This is the upright shaft that turns a small boat's rudder. Heights count from the blade's top edge.

- Blade: brass, 0.8 thick, 50 high, 36 long, with 10 of that ahead of your axis. It hangs below zero, and you must hold it rigidly.
- Bearing: a greased brass tube, 4.0 bore, from 0.3 to 45, with an O-ring for a 4 mm shaft at its top.
- Lever hub: 4.0 bore, from 45.8 to 51.8, locked by an M3 set screw from the front. The lever itself, also bored 4.0, goes on up to 54.8.

Water pushes sideways on the blade's middle with up to 10 N, and the steering servo can stall at 0.58 N m. Travel is 40 degrees each way. Fresh water, with grit. We make 120 boats a year.

The bearing fixes the diameter. Ground to 3.95, the stock has 0.05 of running clearance and a surface fit for the O-ring. Stainless 316 stays bright in water.

The side load bends it most at the mouth of the tube: 10 N x 25.3 mm = 253 N mm, over 6.05 mm³, is 42 MPa. Servo stall twists the round section with about 48 MPa. Both are well within the steel's strength.

The lower end is sawn 25 deep with a slot 0.9 wide. The 0.8 blade slides in and leaves a thin gap for solder on both faces. The slot ends 0.3 below the tube's mouth, so the round section there is whole; below it the soldered blade fills the slot.

A flat 6 long, from 45.8 to 51.8, faces forward for the set screw and squares the lever to the blade. Total length is 80.8, ending 1 above the lever.

The part in CadQuery (millimetres):

```python
"""Rudder stock. Along z from its slotted end; slot and flat lie so that +x is forward."""

import cadquery as cq

TUNNEL_Z = -56
RUN_FIT = 0.05
FLAT = 0.5
SHAFT_BORE = 4
COLLAR_L = 6
BLADE_SLOT = 0.9
STOCK_SLOT = 25
PORT_RIM = 1.5
BLADE_Z = TUNNEL_Z - PORT_RIM - 0.3
BRIDGE_Z = -19
TILLER_T = 3
HORN_TOP = 16
LINK_Z = BRIDGE_Z + HORN_TOP
STOCK_L, STOCK_FLAT = LINK_Z + 1 - BLADE_Z + STOCK_SLOT, (1 + TILLER_T, 1 + TILLER_T + COLLAR_L)

slot = cq.Workplane("XY").box(2 * SHAFT_BORE, BLADE_SLOT, STOCK_SLOT, centered=(True, True, False))
flat = (
    cq.Workplane("XY", origin=(SHAFT_BORE / 2 - FLAT + 1, 0, STOCK_L - STOCK_FLAT[1]))
    .box(2, SHAFT_BORE, STOCK_FLAT[1] - STOCK_FLAT[0], centered=(True, True, False))
)

stock = (
    cq.Workplane("XY")
    .circle((SHAFT_BORE - RUN_FIT) / 2)
    .extrude(STOCK_L)
    .edges("%CIRCLE")
    .chamfer(0.4)
    .cut(slot)
    .cut(flat)
)

result = stock
```
